Design the outer cover for the body of a watch box: dark, leather-like and folded on by hand.

Datum: centre of the plan, table at z = 0, front towards −y. The bare body is 334 x 199 mm, with 6 mm walls from z = 1 to 100.5. The front wall starts at z = 47.5. In the drawer opening below it the side walls end at y = −92.5 with a 2 mm radius in the top corner, and the drawer face closes against them. A felt-lined sill crosses the opening up to z = 4.5.

Leave openings for:
- front: 5 mm pegs at x = ±10, z = 92.5, with 8 mm recesses behind;
- back: 3 mm screws at x = ±115, ±130, ±145, z = 91;
- inside right: 3 mm screws at y = −23.2, −8.2, 21.8, 36.8, z = 85.5.

Above the drawer, linings hide the inner walls. A felt sheet hides the underside. We need 20,000 a year.

The cover has to hide every board edge that shows, including the side-wall ends that the drawer face meets. I use one strip of 0.5 mm leatherette, die-cut and wrapped, with its only seam in the middle of the back.

It runs over the rim and 20 mm down inside, and 20 mm under the foot. Linings and felt cover most of its edges. Those at the drawer opening lie back inside it. The flaps under the foot are mitred, and the inner corners are clipped, so the layers don't pile up.

At the drawer opening the strip is cut back. Flaps turn round the ends of the side walls and 8 mm along their inner faces, so the drawer meets covered edges. They are cut clear of the sill.

Laid flat, each flap reaches about 6 mm past the front corner. The front's turn-under is cut back by 8 mm at each end to leave it room, so the strip is cut in one piece.

The flaps stop at z = 45.5, below the 2 mm radius. That leaves the top 2 mm of each side-wall end bare, and the cut-back leaves a square of about 7 mm under each front corner. The cover doesn't reach there, so I ask the designer of the walls to have the board stained black for 10 mm round both corners, and dry before wrapping.

Peg holes are 5 mm outside and 8 mm in the turn-in. Screw holes are 4 mm, so a 3 mm thread doesn't catch and twist the cover.

The model, in CadQuery:

```python
"""Body band."""

import cadquery as cq

WIDTH, DEPTH, HEIGHT = 335, 200, 133
JOINT = 101  # where lid and body meet
LINTEL = 47  # lower edge of the front
SKIN = 0.5  # leatherette, velour and base felt
WALL = 6
PANEL = 3
ROUTER_R = 2
TURN_IN, BOARD_TURN_IN = 20, 8  # laps inside the rim and under the foot, and behind the front ends of the side walls
FOLD = 2 * SKIN  # outer radius of a fold
SLIT = 0.2  # at mitres and the rear seam
RIM = WALL + 2 * SKIN  # a wrapped wall
BOTTOM_Z, FLOOR_Z = 2 * SKIN, LINTEL + SKIN
SCREW_EYE = 4
INSIDE = (WIDTH - 2 * RIM, DEPTH - 2 * RIM)
TRAY_Z = BOTTOM_Z + PANEL + SKIN  # on the lining of the bay
PEG_D = 5
PEG_PITCH, PEG_Z = 20, 8.5
PEG_XS = (-PEG_PITCH / 2, PEG_PITCH / 2)
CLASP_SINK = 8
KNUCKLE_D = 3.6
HINGE_PITCH, HINGE_HOLES, HINGE_HOLE_Z = 260, (-15, 0, 15), 10
HINGE_XS = [side * HINGE_PITCH / 2 + x for side in (-1, 1) for x in HINGE_HOLES]
HINGE_Y = (DEPTH + KNUCKLE_D) / 2
STAY_REACH = 95
STAY_SCREW_Z = 15.5
BRACKET_HOLES = (-30, -15, 15, 30)
STAY_Y = HINGE_Y - STAY_REACH
STAY_YS = [STAY_Y + y for y in BRACKET_HOLES]
STANDING = (True, True, False)
ON_WALL = (True, False, False)


def around(part, i, width, depth):
    """Put a part on the front, right, back or left of a box: x along the wall, y inward."""
    size = (depth, width, depth, width)[i]
    return part.translate((0, -size / 2, 0)).rotate((0, 0, 0), (0, 0, 1), 90 * i)


def folded(outside, lining, length):
    """A sheet along x between two (y, z) paths, with rounded folds."""
    sheet = (
        cq.Workplane("YZ", origin=(-length / 2, 0, 0))
        .polyline(outside + lining[::-1])
        .close()
        .extrude(length)
    )
    for path, radius in ((outside, FOLD), (lining, FOLD - SKIN)):
        for y, z in path[1:-1]:
            sheet = sheet.edges(cq.selectors.NearestToPointSelector((0, y, z))).fillet(radius)
    return sheet


def band_panel(length, low, high, under, inside):
    """One wall's share of a band: turned under at the foot, over the rim and down inside, with mitred flaps."""
    sheet = folded(
        [(under, low), (0, low), (0, high), (RIM, high), (RIM, high - inside)],
        [(under, low + SKIN), (SKIN, low + SKIN), (SKIN, high - SKIN),
         (RIM - SKIN, high - SKIN), (RIM - SKIN, high - inside)],
        length - 2 * FOLD,
    )
    end = length / 2
    mitre = end - FOLD - SLIT / 2
    plan = (
        cq.Workplane()
        .polyline([
            (-end, -FOLD), (end, -FOLD), (end, FOLD), (mitre, FOLD),
            (mitre - TURN_IN, FOLD + TURN_IN), (TURN_IN - mitre, FOLD + TURN_IN),
            (-mitre, FOLD), (-end, FOLD),
        ])
        .close()
        .extrude(high)
    )
    clips = (
        cq.Workplane(origin=(0, RIM, high - inside))
        .rarray(length - 2 * (RIM - FOLD), 1, 2, 1)
        .box(2 * FOLD + SLIT, 2 * FOLD, inside, centered=STANDING)
    )
    return sheet.intersect(plan).cut(clips)  # clipped inner corners


def band(width, depth, spans, holes, under=TURN_IN, inside=TURN_IN):
    """A strip wrapped round four walls, each from its (low, high), with the seam at the rear.
    A row of holes is (wall, y, d, xs, z); y is 0 outside and RIM in the turn-in."""
    strip = cq.Workplane()
    for i, length in enumerate((width, depth, width, depth)):
        lows, highs = zip(spans[i], spans[i - 1])
        strip = strip.union(around(band_panel(length, *spans[i], under, inside), i, width, depth))
        foot = max(lows) + FOLD
        rise = min(highs) - max(lows) - 2 * FOLD
        corner = (  # round the corner
            cq.Workplane(origin=(FOLD - length / 2, FOLD, foot))
            .circle(FOLD)
            .circle(FOLD - SKIN)
            .extrude(rise)
            .intersect(
                cq.Workplane(origin=(-length / 2, 0, foot)).box(FOLD, FOLD, rise, centered=False)
            )
        )
        strip = strip.union(around(corner, i, width, depth))
    strip = strip.cut(cq.Workplane().box(SLIT, depth, HEIGHT, centered=ON_WALL))
    for i, y, d, xs, z in holes:
        row = (
            cq.Workplane("XZ", origin=(0, y + WALL / 2, z))
            .pushPoints([(x, 0) for x in xs])
            .circle(d / 2)
            .extrude(WALL)
        )
        strip = strip.cut(around(row, i, width, depth))
    return strip


holes = [(0, 0, PEG_D, PEG_XS, JOINT - PEG_Z), (0, RIM, CLASP_SINK, PEG_XS, JOINT - PEG_Z),
         (1, RIM, SCREW_EYE, STAY_YS, JOINT - STAY_SCREW_Z), (2, 0, SCREW_EYE, HINGE_XS, JOINT - HINGE_HOLE_Z)]
low, high = SKIN + FOLD, FLOOR_Z - ROUTER_R
flap = folded(
    [(0, FOLD + SKIN), (0, 0), (-RIM, 0), (-RIM, BOARD_TURN_IN)],
    [(-SKIN, FOLD + SKIN), (-SKIN, SKIN), (SKIN - RIM, SKIN), (SKIN - RIM, BOARD_TURN_IN)],
    high - low,
)
cover = band(WIDTH, DEPTH, [(LINTEL, JOINT)] + 3 * [(SKIN, JOINT)], holes)
for side in (-1, 1):  # cut back for the drawer face, and turned round the ends of the sides
    x, y = side * WIDTH / 2, FOLD - DEPTH / 2
    cover = cover.cut(
        cq.Workplane(origin=(x, y, 0)).box(2 * (RIM + FOLD), RIM, FLOOR_Z, centered=ON_WALL)
    )
    end = cq.Plane(origin=(x, y + RIM - FOLD, (low + high) / 2), xDir=(0, 0, side), normal=(0, 1, 0))
    cover = cover.union(cq.Workplane(obj=flap.val().moved(cq.Location(end))))
cover = cover.cut(  # clear of the sill
    cq.Workplane(origin=(0, 0, low))
    .box(INSIDE[0] + 2 * FOLD, INSIDE[1], TRAY_Z - low, centered=STANDING)
)

result = cover
```
